The right leaf of a double door has to lie over the left one, so that the left cannot open first. This block does it near the top; 120 a year.

Set x from the meeting line, positive to the right. The left leaf's edge is at −4. The right leaf is two planks, from 4 to 134 and from 136 outward, each 32 thick with its front face flush with the left leaf's. The block is fixed to the right leaf only and must reach at least 50 mm onto the left. The seam between the right planks should be tied here too. If someone pushes the left leaf from inside, up to 250 N presses outward on the block's free end. People brush past it, and it stands in the rain.

I use a teak bar 295 long with its nose at x −60, which gives 56 mm on the left leaf. Two nails hold it, at x 30 and 188, so there is one in each plank and the seam is tied. The price is that the nails resist the planks' swelling.

At the first nail the push makes 250 N × 90 mm = 22.5 N m. In a section 44 wide and 25 thick, less the hole and the rounded edges, that stays under 10 MPa. Beyond x 80 the load falls away, so the bar narrows to 32 at the tail.

The nose has 20 mm corners and the tail 15, and the front edges are rounded to 12 all the way round so that they catch no sleeve. A square tail would catch one: its front edge and corners would be sharp and stand 25 mm proud of the plank. At 32 wide, the tail has no room for the nose's 20 mm corners. The rounding leaves a flat 20 wide under the first nail's 15 mm head. The holes are 5 mm, the nails' own size, and the nails are clinched behind the plank. The bar is routed, drilled and painted.

CAD program (OpenSCAD, mm):

```openscad
// Upper cleat. x runs from its nose, which lies at -60 from the meeting line, and z out from the planks' front face.

$fn = 96;

CLEAT_L = 295;
CLEAT_W = 44;
CLEAT_TAIL_W = 32;
CLEAT_T = 25;
CLEAT_KNEE = 140;
CLEAT_SWEEP = 2000;
CLEAT_NOSE_R = 20;
CLEAT_TAIL_R = 15;
CLEAT_ROUND = 12;
CLEAT_NAILS = [90, 248];
CLEAT_NAIL = [5, 70, 15, 3, 3.5];

eps = 0.01;
steps = $fn / 4; // facets per arc

function arc(centre, r, from, to) =
    [for (i = [0 : steps])
        let (a = from + (to - from) * i / steps)
        centre + r * [cos(a), sin(a)]];

// The outline, drawn in by inset all round
module cleat_outline(inset = 0) {
    bend = atan2((CLEAT_W - CLEAT_TAIL_W) / 2, CLEAT_L - CLEAT_KNEE);
    nose = [CLEAT_NOSE_R, CLEAT_W / 2 - CLEAT_NOSE_R];
    sweep = [CLEAT_KNEE - CLEAT_SWEEP * tan(bend / 2), CLEAT_W / 2 - CLEAT_SWEEP];
    tail = [CLEAT_L - CLEAT_TAIL_R, CLEAT_TAIL_W / 2 - CLEAT_TAIL_R * tan((90 - bend) / 2)];

    flank = concat(
        arc(nose, CLEAT_NOSE_R - inset, 180, 90),
        arc(sweep, CLEAT_SWEEP - inset, 90, 90 - bend),
        arc(tail, CLEAT_TAIL_R - inset, 90 - bend, 0)
    );
    polygon(concat(
        flank,
        [for (i = [len(flank) - 1 : -1 : 0]) [flank[i][0], -flank[i][1]]]
    ));
}

// The outline is convex, so a hull over its layers makes the rounded front edge
module cleat_body() {
    hull() {
        linear_extrude(CLEAT_T - CLEAT_ROUND)
            cleat_outline();
        for (i = [1 : steps]) {
            a = 90 * i / steps;
            translate([0, 0, CLEAT_T - CLEAT_ROUND * (1 - sin(a)) - eps])
                linear_extrude(eps)
                    cleat_outline(CLEAT_ROUND * (1 - cos(a)));
        }
    }
}

module cleat() {
    difference() {
        cleat_body();
        for (x = CLEAT_NAILS)
            translate([x, 0, -eps])
                cylinder(d = CLEAT_NAIL[0], h = CLEAT_T + 2 * eps);
    }
}

cleat();
```
